This is the main member of a powered rollator's left side frame. It joins the rear wheel drive to the front leg and carries the upright for handle and seat.

Positions are from the rear axle, forward and up:
- The drive has an oval tongue, 48.4 deep and 20.4 wide, that goes inside the beam. It points up at 32 degrees from the axle and reaches from 68 to 168 mm. Two M5 bolts cross its depth at 78 and 153 mm.
- The front leg is a 25 mm tube, 552 forward. It is vertical up to 254, and from there bends back on a 190 mm radius; the beam meets it 264 up.
- The upright, an oval of 34 x 26, leans back 13.5 degrees. Its axis passes 458 forward, 255 up.
- A fold bracket is fixed to the inner flank, with its pivot 467 forward and 261 up.
- A cable clip needs a 5 mm hole underneath, at 190 mm.

The wheel pushes up with 340 N, 46 mm outside the beam's plane. Rain running down the upright must get out. 3,000 a year.

One tube can do the whole run, so there is no joint between wheel and front leg. I take a flat oval extrusion, 52 x 24 with a 1.6 wall, in 6061-T6. It leaves 0.2 mm round the tongue, and its flat flank suits the fold bracket.

The worst section is at the upright's rear edge, 435 mm from the axle: 340 N x 435 mm on a section modulus of 2,210 mm³ gives 67 N/mm². The closed section also takes the twist of the offset wheel, at about 5 N/mm².

The tube is bent once, through 27 degrees on a 350 mm radius, so that its nose rises only 5 degrees to the front leg. There it is notched to the leg's 25 mm, for a close weld.

The bolt holes are 5.5 mm. Two 5 mm holes in the crown, inside the upright's foot, let rain in, and one underneath, just above the tongue's end, lets it out.

CAD program (build123d, mm):

```python
"""Left beam."""

import math
from build123d import *

sides = (-1, 1)
frame_y = 210
rear_x, rear_wheel_d = 552, 150
leg_slope, nose_slope, nose_z = 32, 5, 339
beam_deep, beam_wide, beam_bend_r = 52, 24, 350
beam_wall = 1.6
beam_start, beam_short = 68, 6
leg_bolts_at = (78, 153)
front_leg_d = 25
front_leg_z = 262
front_leg_rise = 67
drain_d, drain_angle = 5, 55
lean, collar_x, collar_z = 13.5, 149, 560
tongue_end = 168
clip_x = 190
rivet_d = 7
rivet_head_d = 8
mount_bolts_at = (272, 322)


def sin(angle):
    return math.sin(math.radians(angle))


def cos(angle):
    return math.cos(math.radians(angle))


def tan(angle):
    return math.tan(math.radians(angle))


def polar(r, angle, about=(0, 0)):
    return about[0] + r * cos(angle), about[1] + r * sin(angle)


def frame(origin, x, z):
    return Location(Plane(origin, x_dir=x, z_dir=z))


def at(place, x=0, y=0, z=0):
    return [round(v, 4) for v in (place * Pos(x, y, z)).position]


def leg(side):
    """At the rear axle: X up the leg, Z outward."""
    return frame((rear_x, side * frame_y, rear_wheel_d / 2), (-cos(leg_slope), 0, sin(leg_slope)), (0, side, 0))


def beam(side):
    """At the rear axle: X up the leg, Y to the top of the beam."""
    return Pos(0, (side - 1) * frame_y) * leg(1)


def post(side):
    """At the collar's lower edge: Z up the upright."""
    return Pos(collar_x, side * frame_y, collar_z) * Rot(0, lean, 0)


beam_turn = leg_slope - nose_slope
corner_x = (rear_wheel_d / 2 + rear_x * tan(leg_slope) - nose_z) / (tan(leg_slope) - tan(nose_slope))
beam_corner, beam_nose = (rear_x - corner_x) / cos(leg_slope), corner_x / cos(nose_slope) - beam_short
beam_tangent = beam_bend_r * tan(beam_turn / 2)
bend_u, _, bend_w = at(post(1).inverse() * beam(1), beam_corner - beam_tangent, -beam_bend_r)
foot_w = bend_w + math.sqrt(beam_bend_r**2 - bend_u**2)
foot_tilt = math.degrees(math.asin(-bend_u / beam_bend_r))


def corner(before, point, after):
    """Start, middle and end of a corner (x, y, radius) of a polyline."""
    p, r = Vector(*point[:2]), point[2] if len(point) > 2 else 0
    if not r:
        return p, p, p
    a, b = (Vector(*before[:2]) - p).normalized(), (Vector(*after[:2]) - p).normalized()
    half = a.get_angle(b) / 2
    return p + a * (r / tan(half)), p + (a + b).normalized() * (r / sin(half) - r), p + b * (r / tan(half))


def outline(*points):
    """A face through corners (x, y) or (x, y, radius)."""
    if sum(a[0] * b[1] - b[0] * a[1] for a, b in zip(points, points[1:] + points[:1])) < 0:
        points = points[::-1]
    corners = [corner(points[i - 1], p, points[(i + 1) % len(points)]) for i, p in enumerate(points)]
    edges = []
    for (start, middle, end), following in zip(corners, corners[1:] + corners[:1]):
        if (end - start).length > 1e-6:
            edges.append(Edge.make_three_point_arc(start, middle, end))
        if (following[0] - end).length > 1e-6:
            edges.append(Edge.make_line(end, following[0]))
    return Face(Wire(edges))


def spin(*profile, mode=Mode.ADD, on=Plane.XY):
    """Revolves corners (r, z) or (r, z, radius) about Z."""
    return revolve(on * (Plane.XZ * outline(*profile)), Axis(on.origin, on.z_dir), mode=mode)


def peg(point, d0, d1, z0, z1, mode=Mode.ADD, on=Plane.XY):
    """A round boss or hole, d0 across at z0 and d1 at z1."""
    return spin((0, z0), (d0 / 2, z0), (d1 / 2, z1), (0, z1), mode=mode, on=Plane(on.location * Pos(*point)))


def hole(point, d, z0, z1, on=Plane.XY):
    return peg(point, d, d, z0, z1, Mode.SUBTRACT, on)


along_y = Plane((0, 0, 0), x_dir=(1, 0, 0), z_dir=(0, 1, 0))
on_x = Plane.YZ.location


def front_leg_notches():
    """Where the front leg crosses the beam's nose: straight below, and along its bend above."""
    start = beam(1).inverse() * Pos(0, frame_y, front_leg_z + front_leg_rise)
    return [start, start * Pos(0.1, 0, 6) * Rot(0, 6.6, 0)]


def beam_notch():
    """Where the beam's round top crosses the upright's foot."""
    return Pos(0, 0, foot_w) * Rot(0, foot_tilt, 0) * frame((0, 0, (beam_deep - beam_wide) / 2), (0, 0, 1), (1, 0, 0))


def upright_drains():
    """Inside the upright's foot, on each flank of the beam's crown: Z points out of the beam."""
    crown = beam(1).inverse() * post(1) * beam_notch()
    return [crown * Rot(0, 0, hand * drain_angle) * Pos(beam_wide / 2, 0) * on_x for hand in sides]


beam_drain_x = tongue_end + drain_d / 2
side = -1

with BuildPart() as part:
    with BuildLine():
        FilletPolyline((beam_start, 0), (beam_corner, 0), polar(beam_nose, -beam_turn, (beam_corner, 0)), radius=beam_bend_r)
    with BuildSketch(Plane.YZ.offset(beam_start)):
        SlotOverall(beam_deep, beam_wide)
        SlotOverall(beam_deep - 2 * beam_wall, beam_wide - 2 * beam_wall, mode=Mode.SUBTRACT)
    sweep()
    for place in front_leg_notches():
        hole((0, 0), front_leg_d, -40, 45, Plane(place))
    for x in leg_bolts_at:
        hole((x, 0), 5.5, -30, 30, along_y)
    hole((clip_x, 0), 5, -30, -20, along_y)
    # Rain runs from the upright into the beam, and leaves under it just above the drive's tongue
    for place in upright_drains():
        hole((0, 0), drain_d, -5, 1, Plane(place))
    hole((beam_drain_x, 0), drain_d, -30, -20, along_y)
    for x in mount_bolts_at if side > 0 else ():
        hole((x, 0), rivet_d, 0, 15)
        peg((x, 0), rivet_head_d, rivet_d, beam_wide / 2, (beam_wide - rivet_head_d + rivet_d) / 2, Mode.SUBTRACT)

result = part.part
```
